- Job: joins the front crossbar of a mobile robot's welded frame to its middle crossbar, and passes the casters' load rearward.
- Datum: the rear face of the front crossbar. The middle crossbar's front face lies 83 mm behind it. Both faces are 50 mm high, and flat but for the crossbars' corner radii of 3 mm.
- One rail stands at each side, 120 mm from the robot's middle.
- The left one also carries a welded plate for a hand lever, 70 mm long, on its outer face.
- Load: 600 N upward from one caster, at most 286 mm ahead of the rail's rear end, bumps included.
- Both ends are welded, and the frame is powder-coated afterwards.
- Dry indoor use. Two a year.

The caster's load bends the rail most at its rear end: 600 N x 286 mm = 172 N m. A rectangular tube of 50 x 25 x 2 mm in S235, standing upright, has a section modulus of about 3,440 mm³, so the stress is 50 MPa. That leaves room for the weld and for harder knocks.

The height of 50 mm matches the crossbars' faces, so the weld can run all round. Along the top and the bottom it fills the groove, up to 3 mm wide, that the crossbars' round corners leave. The flat side gives the lever's plate a seat.

Cut square at 83 mm, the tube needs only a saw. Welding closes it at both ends, and the hot air inside would blow through the last bead. A 4 mm vent in the middle of the lower wall lets it out. There the bending is less than at the rear end.

The model, in FreeCAD:

```python
"""Link rail, about its middle: the front crossbar's rear face lies at y = -41.5, and z points up."""

import FreeCAD as App
import Part
from FreeCAD import Vector

DOWN = Vector(0, 0, -1)
WALL, TUBE_R, VENT = 2, 3, 4
TUBE = 25
DEEP = 50
FRONT_Y = -355.5
MID_Y = -247.5
LINK_RAIL = (TUBE, MID_Y - FRONT_Y - TUBE, DEEP)


def rounded_bar(w, length, h, radius):
    """A bar along Y, centred on the origin, with its long edges rounded."""
    bar = Part.makeBox(w, length, h, Vector(-w / 2, -length / 2, -h / 2))
    long_edges = [e for e in bar.Edges if e.BoundBox.YLength > length / 2]
    return bar.makeFillet(radius, long_edges)


w, length, h = LINK_RAIL

outer = rounded_bar(w, length, h, TUBE_R)
inner = rounded_bar(w - 2 * WALL, length, h - 2 * WALL, TUBE_R - WALL)
tube = outer.cut(inner)

vent = Part.makeCylinder(VENT / 2, DEEP, Vector(0, 0, 0), DOWN)
tube = tube.cut(vent)

result = tube
Part.show(result)
```
